Floor plate of a delivery robot's cabin, which a lift carries by it: 40 kg loaded. Positions (x, y) from the cabin's axis, doors at -y. 2,000 yearly, indoors.
- Room: x ±222 and y -209, corners R57; behind y -136, x ±211, to y 191.
- Posts, M6: (±171.8, -145), (±130, 140.5). Legs, M5: (±184; -115, 0, 105).
- Door bushes: Ø10 (±200, -185), Ø8 (±180.25, -166.6). Lock bolts 8x4: (±47, -203).
- M3 fixings: (±70, -199), (±15, -203.5), (±42, -190), (±52, -190), (±124.25, -185.6), (±124.25, -147.6), (±83, 160).
- Lift: Ø28 pins (±70, 15); Ø34 magnets (0, -70), (0, 100), screw heads 26 aside, keeper posts 28 before and behind; contact block (0, 15), screws (±42, 15), flush below, over the lift's 36 x 14 pin block with screw heads 26 aside; M5 heads (±80, -33), (±80, 63).
- Switch 19.2x12.9 (165, 165); plug 30x10 (0, -160). Leads down to the lower doors' motors (±80, -168) and locks (±47, -168), up to Ø4.

Everything here is a hole in one plane, so the floor is a flat laser-cut plate without a bend. 5052 at 3 mm keeps the cabin light and gives an M3 thread six turns, so small units screw straight into it.

The door bushes share this plate, which fixes the gears' centre distance; their seats are reamed after cutting. The bolts pass through close holes, 8.6 x 4.6, so the plate backs them when someone pulls at a door.

One lift pin gets a round hole of 28.4. The other gets a slot 32 long in x, so the pair locates the cabin without jamming. Each magnet has a 68 x 42 slot that also clears its screw heads. The contact block's screws are countersunk, because the underside must lie flat on the lift.

Clinch nuts take the leg screws. Rounded windows between the fixings take out weight. Four of them clear the lift's M5 screw heads, and the two at the front let the door leads through.

The part in FreeCAD (millimetres):

```python
"""Cabin floor."""

import math
import FreeCAD as App
import Part
from FreeCAD import Vector

WALL = 3.0
HALF, FRONT, CORNER_R = 225, -212, 60
COVER_FRONT = -132
COVER_BACK = 190
COVER_R = 35
CLEAR = {3: 3.4, 4: 4.5, 5: 5.5, 6: 6.6, 8: 9.0, 10: 11.0}
CLINCH_HOLE = {4: 5.4, 5: 6.4}
STANDOFF_HOLE = 4.2
ROCKER_HOLE = (19.2, 12.9)
BUSH_SEAT = 10


def pairs(*spots):
    """Each spot on the left and on the right."""
    return [(s * spot[0], *spot[1:]) for spot in spots for s in (-1, 1)]


PLATE_T = 3.0
LINER_BACK = 129.5
POST = 16
FRONT_POST, REAR_POST = (171.8, -145), (130, LINER_BACK + WALL + POST / 2)
POSTS = pairs(FRONT_POST, REAR_POST)
LEG_X = 210.5
LEG_SCREWS = [(184, y) for y in (-115, 0, 105)]
LIP_X = 70
LIP_SCREW_Y = -199
CABIN_BATTERY = (140, 38, 70)
CABIN_BATTERY_Y = 160
STRAP_FOOT = 13
CABIN_SWITCH_AT, APRON_PLUG_Y, APRON_PLUG = (165, 165), -160, (30, 10)
PIVOT_X = 200
PIVOT_Y = -185
DOOR_PANEL_Y = -200.5
PINION_SEAT = 8
MODULE = 1
SECTOR_TEETH = 36
PINION_TEETH = 18
MESH_ANGLE = 137
GEAR_CENTRES = MODULE * (SECTOR_TEETH + PINION_TEETH) / 2
PINION_X, PINION_Y = PIVOT_X + GEAR_CENTRES * math.cos(math.radians(MESH_ANGLE)), PIVOT_Y + GEAR_CENTRES * math.sin(math.radians(MESH_ANGLE))
BRACKET_FEET = [(-56, v) for v in (-19, 19)]
DOOR_SWITCH_X, DOOR_SWITCH_Y = 15, -203.5
BOLT = (8, 4)
LOCK_X = 47
LOCK_Y = DOOR_PANEL_Y - BOLT[1] / 2 - 0.5
LOCK_HOLES = [(13, v) for v in (-5, 5)]
LOCK_SCREWS = [(LOCK_X + v, LOCK_Y + u) for u, v in LOCK_HOLES]
LIFT_Y = 15
TAPER_PINS = pairs((70, LIFT_Y))
TAPER_D = 28
MAGNETS = [(0, LIFT_Y + s * 85) for s in (-1, 1)]
MAGNET_SLOT = (68, 42)
KEEPER_SCREW_Y = 28
TARGET_EAR = 42


def outline(corners, z=0.0):
    """A face through corners (u, v, radius), at height z."""
    points = [Vector(u, v, z) for u, v, r in corners]
    turns = []
    for k, p in enumerate(points):
        a, b = (p - points[k - 1]).normalize(), (points[(k + 1) % len(points)] - p).normalize()
        turn = math.atan2(a.cross(b).z, a.dot(b))
        r = corners[k][2]
        lead = r * math.tan(abs(turn) / 2)
        turns.append((p - a * lead, p + (b - a).normalize() * (r / math.cos(turn / 2) - r) if r else None, p + b * lead))
    edges = []
    for (start, middle, end), after in zip(turns, turns[1:] + turns[:1]):
        if middle is not None:
            edges.append(Part.Arc(start, middle, end).toShape())
        if (after[0] - end).Length > 1e-6:
            edges.append(Part.LineSegment(end, after[0]).toShape())
    return Part.Face(Part.Wire(edges))


def box(u0, u1, v0, v1, r=0):
    return [(u0, v0, r), (u1, v0, r), (u1, v1, r), (u0, v1, r)]


def prism(corners, start, end):
    """An outline drawn along Z from start to end."""
    return outline(corners, start).extrude(Vector(0, 0, end - start))


def drills(spots, d, start=-20, end=900):
    """Round holes along Z, at spots in XY."""
    return [Part.makeCylinder(d / 2, end - start, Vector(u, v, start)) for u, v in spots]


def countersink(m, point):
    """For an ISO 10642 head, sunk upwards from point."""
    return Part.makeCone(1.12 * m, 0.42 * m, 0.7 * m, point)


def slot(u, v, width, height):
    return box(u - width / 2, u + width / 2, v - height / 2, v + height / 2, min(width, height) / 2)


def window(u, v, width, height, r):
    return box(u - width / 2, u + width / 2, v - height / 2, v + height / 2, r)


def deck_nose():
    """The front of the floor, just inside the skin."""
    half, front, r = HALF - WALL - 0.7, FRONT + WALL + 0.7, CORNER_R - WALL - 0.7
    return [(-half, COVER_FRONT - 4, 3), (-half, front, r), (half, front, r), (half, COVER_FRONT - 4, 3)]


def door_plate_threads():
    """The M3 holes for the front skin, the door switches, the locks and the door motors' brackets."""
    return pairs((LIP_X, LIP_SCREW_Y), (DOOR_SWITCH_X, DOOR_SWITCH_Y), *LOCK_SCREWS, *[(PINION_X + u, PINION_Y + v) for u, v in BRACKET_FEET])


def door_plate_seats():
    """Hinge pin and pinion shaft run in one plate, which holds the gears' centre distance, and backs the bolts."""
    bolts = [prism(window(x, y, BOLT[0] + 0.6, BOLT[1] + 0.6, 0), -1, 4) for x, y in pairs((LOCK_X, LOCK_Y))]
    return drills(pairs((PIVOT_X, PIVOT_Y)), BUSH_SEAT) + drills(pairs((PINION_X, PINION_Y)), PINION_SEAT) + bolts


def strap_feet(length):
    return [s * (length / 2 + STRAP_FOOT) for s in (-1, 1)]


KEEPER_SCREWS, TARGET_SCREWS = [(x, y + s * KEEPER_SCREW_Y) for x, y in MAGNETS for s in (-1, 1)], pairs((TARGET_EAR, LIFT_Y))

side = [(LEG_X - 0.5, COVER_FRONT - 4, 3), (LEG_X - 0.5, 125, 20), (197, 150, 20), (197, COVER_BACK, COVER_R)]
threads = door_plate_threads() + [(x, CABIN_BATTERY_Y) for x in strap_feet(CABIN_BATTERY[0])]
lightening = [window(x, y, w, h, 12) for x, y, w, h in pairs((80, -35, 70, 50), (80, 65, 70, 50), (146, -55, 40, 100), (146, 60, 40, 90), (60, -168, 60, 26))]

floor = prism(deck_nose() + side + [(-x, y, r) for x, y, r in side[::-1]], 0, PLATE_T)
floor = floor.cut(drills(POSTS, CLEAR[6]) + door_plate_seats() + drills(pairs(*LEG_SCREWS), CLINCH_HOLE[5]) + drills(threads, 3))
floor = floor.cut(drills(KEEPER_SCREWS, STANDOFF_HOLE) + drills(TARGET_SCREWS, CLEAR[3]))
floor = floor.cut([countersink(3, Vector(x, y, 0)) for x, y in TARGET_SCREWS])
floor = floor.cut([prism(c, -1, 4) for c in (window(*CABIN_SWITCH_AT, *ROCKER_HOLE, 0), window(0, APRON_PLUG_Y, APRON_PLUG[0] + 0.2, APRON_PLUG[1] + 0.2, 0))])
floor = floor.cut(drills(TAPER_PINS[:1], TAPER_D + 0.4) + [prism(slot(*TAPER_PINS[1], TAPER_D + 4, TAPER_D + 0.4), -1, 4)])
floor = floor.cut([prism(c, -1, 4) for c in [*[slot(x, y, *MAGNET_SLOT) for x, y in MAGNETS], slot(0, LIFT_Y, 68, 22), *lightening]])

result = floor.removeSplitter()
Part.show(result)
```
